Behind the drawer of a rack console, a folding cable arm moves next to a video switch board. A wall must screen one from the other. Datum: rack face y = 0, centre x = 0, case underside z = 0.

1. The wall's front face is at y 402. A bracket 24 mm wide is fixed to it at x -150, z 10.5 to 28.5, and loads it with about 0.3 N m.
2. It stands on the case floor, z 1.5, and reaches up to a cover whose underside is at z 42.4.
3. It holds the cover by two M3 screws at x ±70, y 394.2.
4. A conductive gasket, 3 mm wide and 2.5 mm high when free, closes the top seam at about 1.8 mm.
5. The board spans x ±198, y 433 to 503, and is screened at both ends too. The case's sides are at x ±219, its rear wall at y 503.5.
6. Leads with a 20 x 11 mm plug pass at x -180, z 19.
7. 2,000 a year.

One sheet can screen three sides of the board, so I bend the partition as a wall with two wings. It is 1.2 mm electro-galvanised DC01 steel, cut by laser, bent, spot-welded in place and then powder-coated. Powder insulates, so the gasket's land on the upper flange, y 398 to 401, is masked, and so is the strip of the cover that presses on the gasket; the zinc keeps both from rusting.

The wings stand at x ±209, about 10 mm outside the board, and end 0.5 mm short of the rear wall. Their upper edges stop 0.3 mm under the cover, so they never hold it up.

Top and bottom flanges are 14 mm long and point forwards, away from the board. The lower one gives room for the spot welds. The upper one lies at z 40.6, which leaves the gasket its 1.8 mm, and takes two 3 mm clinch standoffs that meet the cover at exactly z 42.4. The lead hole is 25 mm across, because the plug's diagonal is 22.8 mm.

CAD program (CadQuery, mm):

```python
"""Partition."""

import math

import cadquery as cq

SIDES = (-1, 1)
X, Y, Z = cq.Vector(1, 0, 0), cq.Vector(0, 1, 0), cq.Vector(0, 0, 1)
T = 1.2
T_TRAY = 1.5
BEND_R = 1
SET = T + BEND_R
SLIP = 0.3
GAP = 0.5
CLINCH_HOLE = 4.2
GROMMET_HOLE = 25
U_H = 43.6
MID = U_H / 2
RAIL_BACK = 505
RAIL_TOP = U_H - T
PARTITION_X, PARTITION_Y, PARTITION_FOOT, PARTITION_POST, PARTITION_SCREW_X = 209, 402, 14, 3, 70
HARNESS_X, HARNESS_Z = -180, 19

PARTITION_SEATS = [(s * PARTITION_SCREW_X, PARTITION_Y + T - 9) for s in SIDES]


def block(xs, ys, zs):
    """A box between its limits, as a feature to add or subtract."""
    size = [abs(b - a) for a, b in (xs, ys, zs)]
    return cq.Workplane("XY").box(*size, centered=False).translate((min(xs), min(ys), min(zs)))


def flange(start, end, out, up, leg, t=T):
    """A square bend and its leg. start to end is the outside corner; the sheet runs `out` to it, the leg stands `up`."""
    run, back = cq.Vector(*end) - cq.Vector(*start), t + BEND_R
    normal = out.cross(up)
    c = math.sqrt(0.5)
    return (
        cq.Workplane(cq.Plane(origin=start, xDir=out, normal=normal))
        .moveTo(-back, 0)
        .threePointArc((-back + back * c, back - back * c), (0, back))
        .lineTo(0, leg)
        .lineTo(-t, leg)
        .lineTo(-t, back)
        .threePointArc((-back + BEND_R * c, back - BEND_R * c), (-back, t))
        .close()
        .extrude(run.dot(normal))
    )


flat_x, low, top, back = PARTITION_X - SET, T_TRAY + SET, RAIL_TOP - PARTITION_POST + T, RAIL_BACK - T_TRAY - GAP
wall = block((-flat_x, flat_x), (PARTITION_Y, PARTITION_Y + T), (low, top - SET))
for z, out in ((T_TRAY, -Z), (top, Z)):
    wall = wall.union(
        flange((GAP - flat_x, PARTITION_Y + T, z), (flat_x - GAP, PARTITION_Y + T, z), out, -Y, PARTITION_FOOT)
    )
for s in SIDES:
    wall = wall.union(
        flange(
            (s * PARTITION_X, PARTITION_Y, low + GAP),
            (s * PARTITION_X, PARTITION_Y, top - SET - GAP),
            X * s,
            Y,
            back - PARTITION_Y,
        )
    )
    wall = wall.union(
        block((s * PARTITION_X, s * (PARTITION_X - T)), (PARTITION_Y + SET + 1, back), (MID, RAIL_TOP - SLIP))
    )

grommet_hole = (
    cq.Workplane("XZ", origin=(HARNESS_X, PARTITION_Y, HARNESS_Z))
    .circle(GROMMET_HOLE / 2)
    .extrude(-3)
)
clinch_holes = (
    cq.Workplane("XY", origin=(0, 0, top - T))
    .pushPoints(PARTITION_SEATS)
    .circle(CLINCH_HOLE / 2)
    .extrude(3)
)

result = wall.cut(grommet_hole).cut(clinch_holes)
```
